- Closes the ends of a short steel angle that carries one end of a robot's beam.
- Datum: the angle's inside corner.
- The angle is 96 mm long and 12 mm thick. Inside, its top leg runs out 88 mm and its upright leg runs down 68 mm. They meet in a sharp corner, without the root radius of a rolled angle.
- Screws hold both legs, with heads up to 28.5 mm either side of the angle's middle; a key must reach them from below and in front.
- Load on one angle: 800 N downwards at about 55 mm from the upright leg, 2.2 kN sideways along the angle's length, and 80 N m that tries to roll the beam sideways.
- Every machine has two angles with two webs each, so 800 a year.

The sideways force lies in the plane of both legs, which are stiff that way. Rolling is the worse load. Across screws 44 mm apart, 80 N m makes 1.8 kN, and with half of the 800 N one side of the top leg carries 2.2 kN. At 55 mm that bends half the leg, 48 mm wide and 12 mm thick, with about 105 N/mm², and the beam would rock on it. A web at each end turns the open leg into a stiff bracket: even alone, 8 mm of web 68 mm deep sees only about 20 N/mm².

I set the webs flush with the angle's ends. Their inner faces are then 40 mm from the middle, which leaves 11.5 mm beside the screw heads.

The shape is a triangle that fills both legs, 88 × 68 mm, with 3 mm lands instead of sharp tips. S235 matches the load and welds to the angle. It is a flat laser cut.

CAD program (OpenSCAD, mm):

```openscad
// Angle web.

$fn = 96;

ANGLE_L = 100;
ANGLE_H = 80;
ANGLE_T = 12;
WEB_T = 8;

length = ANGLE_L - ANGLE_T;
height = ANGLE_H - ANGLE_T;
land = 3;

module web() {
    rotate([90, 0, 0])
        linear_extrude(WEB_T, center = true)
            polygon([
                [0, 0],
                [0, -height],
                [land, -height],
                [length, -land],
                [length, 0]
            ]);
}

web();
```
